One pin in a pair of snips does two jobs: it joins a blade's tail to a handle, and a small latch swings on its outer end.

Depths are from the handle's near outer face:
- Near wall: 0 to 2 mm, 6.65 mm hole.
- Blade tail: 10 mm thick, 6.7 mm bore, between the walls.
- Far wall: 13 to 15 mm, 4.65 mm hole.

Outside the near face lie a wave washer in 0.5 mm steel with an 8.4 mm hole, which should work squeezed to 0.8 mm, and then the latch, 1.5 mm thick with an 8.2 mm eye.

The latch must turn under the thumb and stay where it is left, however hard the pin is fastened. The blade must turn freely too. The pin carries up to 2.4 kN from the blade, half to each wall. It works in rain and grit, and 20,000 are needed a year.

If the head simply clamped the stack, the latch's friction would depend on how the pin was fastened. So the head stands off on an 8 mm shoulder that seats on the handle's wall. The shoulder is 2.3 mm long: 1.5 for the latch and 0.8 for the squeezed washer. The 10 mm head overlaps the latch's eye by 0.9 mm all round.

Inside, a 6.5 mm shank carries the blade and ends against the inner face of the far wall. A 4.5 mm tenon passes through and is peened over, gripping the wall against the step and leaving the blade free. At the tenon, 1,200 N over 17 mm² is 71 MPa.

Cold heading in C10C forms head, shoulder and shank without cutting. The shank is case-hardened for wear, the tenon is left soft for peening, and the whole is blackened.

CAD program (FreeCAD, mm):

```python
"""Latch rivet, drawn as peened, its tenon swollen to fill the far wall's hole.

z = 0 is the handle's near outer face; the head is toward +z, and the brief's depths run toward -z.
"""

import FreeCAD as App
import Part
from FreeCAD import Vector

SHEET = 2
WIDTH = 15
TAIL_HEAD_D = 10
SHOULDER_D = 8
RIVET_HEAD_H = 2
HEAD_R = 0.6
RIVET_D = 6.5
WALL_PLAY = 0.15
TENON_D, PEEN_D, PEEN_H, PEEN_R = 4.5, 7, 1.3, 1  # the soft tenon swells in the far wall and grips it against a step, so the joint stays free
LATCH_T = 1.5
WASHER_GAP = 0.8  # squeezed to this by the rivet's shoulder, it keeps the latch where the thumb leaves it
head = TAIL_HEAD_D
grip = WIDTH
shoulder = WASHER_GAP + LATCH_T

rivet_head = Part.makeCylinder(head / 2, RIVET_HEAD_H, Vector(0, 0, shoulder))
top_edges = [e for e in rivet_head.Edges if e.CenterOfMass.z > shoulder + RIVET_HEAD_H - 0.01]
rivet_head = rivet_head.makeFillet(HEAD_R, top_edges)

peen = Part.makeCylinder(PEEN_D / 2, PEEN_H, Vector(0, 0, -grip - PEEN_H))
bottom_edges = [e for e in peen.Edges if e.CenterOfMass.z < -grip - PEEN_H + 0.01]
peen = peen.makeFillet(PEEN_R, bottom_edges)

pin = rivet_head.multiFuse([
    Part.makeCylinder(SHOULDER_D / 2, shoulder),
    Part.makeCylinder(RIVET_D / 2, grip - SHEET, Vector(0, 0, SHEET - grip)),
    Part.makeCylinder((TENON_D + WALL_PLAY) / 2, SHEET, Vector(0, 0, -grip)),
    peen,
]).removeSplitter()

result = pin
Part.show(result)
```
